- The letter A in the lower, five-letter word of a lit roof sign; 200 a year.
- It glows: LEDs lie about 8 mm behind it, and it must hide them as single dots.
- Row: letters 76 mm high at a pitch of 79 mm. Strokes are 21 mm wide, and the row leans to the right by 14 mm over its height.
- Behind it: a flat, opaque rim with a window for the light, crossed by an upright tie 5 mm wide below the letter's inner opening. The letter is bonded to it and needs a strip at least 2 mm wide for that, along every edge, also round the letter's inner opening.
- Must be read from 8 m.
- Carries only its own weight. Indoors; dusted by hand.

The letter is its own lamp cover, so I cut it from coloured opal acrylic, 12 mm thick. The opal pigment scatters the light, which a transparent tint of any depth would not, and the depth gives edges that glow from the side. A laser cuts outline and opening in one pass and leaves the edges smooth.

It is 68 mm wide at the foot and 76 mm high, with legs 21 mm wide where they stand. The top is 27 mm wide, so the two legs meet in a solid block and not in a thin point.

The opening is a triangle about 14 mm wide and 23 mm high, measured over its rounded corners. Below it the crossbar is 17 mm high. With 2.5 mm bonded along each edge, 12 mm of it still lights up on each side of the tie, and the A keeps its shape from a distance. Outer corners have a 3 mm radius, those of the opening 1 mm.

The model, in build123d:

```python
"""Small A."""

import math
from build123d import *

FACE_T = 12
SMALL_LETTER = (68, 76, 21, 14)


def outline(points):
    """A face through corners (u, v) or (u, v, radius)."""
    spots = [Vector(p[0], p[1]) for p in points]
    ends, edges = [], []
    for k, here in enumerate(spots):
        radius = points[k][2] if len(points[k]) > 2 else 0
        back, ahead = (spots[k - 1] - here).normalized(), (spots[(k + 1) % len(spots)] - here).normalized()
        reach = radius / math.tan(math.radians(back.get_angle(ahead)) / 2) if radius else 0
        ends.append((here + back * reach, here + ahead * reach, -back))
    for k, (start, end, heading) in enumerate(ends):
        if (start - ends[k - 1][1]).length > 1e-6:
            edges.append(Edge.make_line(ends[k - 1][1], start))
        if (end - start).length > 1e-6:
            edges.append(Edge.make_tangent_arc(start, heading, end))
    face = Face(Wire(edges))
    return face if face.normal_at().Z > 0 else -face


def letter_outlines(name, size):
    """A channel letter's outline and counter, slanted."""
    w, h, s, slant = size
    big, stem = 0.28 * h, ((w - s) / 2, (w + s) / 2)
    counter = [(s, s, 5), (w - s, s, 5), (w - s, h - s, 5), (s, h - s, 5)]
    loops = {
        "C": [[(w, 0), (w, s), (s, s, 5), (s, h - s, 5), (w, h - s), (w, h), (0, h, big), (0, 0, big)]],
        "O": [[(0, 0, big), (w, 0, big), (w, h, big), (0, h, big)], counter],
        "T": [[(stem[0], 0), (stem[1], 0), (stem[1], h - s), (w, h - s), (w, h), (0, h), (0, h - s), (stem[0], h - s)]],
        "N": [[(0, 0), (s, 0), (s, 0.55 * h, 1), (w - s, 0), (w, 0), (w, h), (w - s, h), (w - s, 0.45 * h, 1), (s, h), (0, h)]],
        "A": [[(0, 0), (s, 0), (s + 4, 0.2 * h), (w - s - 4, 0.2 * h), (w - s, 0), (w, 0), (stem[1] + 3, h), (stem[0] - 3, h)], [(0.39 * w, 0.42 * h, 1), (0.61 * w, 0.42 * h, 1), (w / 2, 0.76 * h, 1)]],
        "D": [[(0, 0), (w, 0, big), (w, h, big), (0, h)], counter],
        "Y": [[(stem[0], 0), (stem[1], 0), (stem[1], 0.38 * h), (w, h), (w - s - 2, h), (w / 2, 0.62 * h, 1), (s + 2, h), (0, h), (stem[0], 0.38 * h)]],
    }[name]
    return [outline([(p[0] + slant * p[1] / h, p[1], p[2] if len(p) > 2 else 3) for p in loop]) for loop in loops]


name = "A"
size = SMALL_LETTER

with BuildPart() as piece:
    with BuildSketch():
        shape, *counters = letter_outlines(name, size)
        add(shape)
        for counter in counters:
            add(counter, mode=Mode.SUBTRACT)
    extrude(amount=FACE_T)

result = piece.part
```
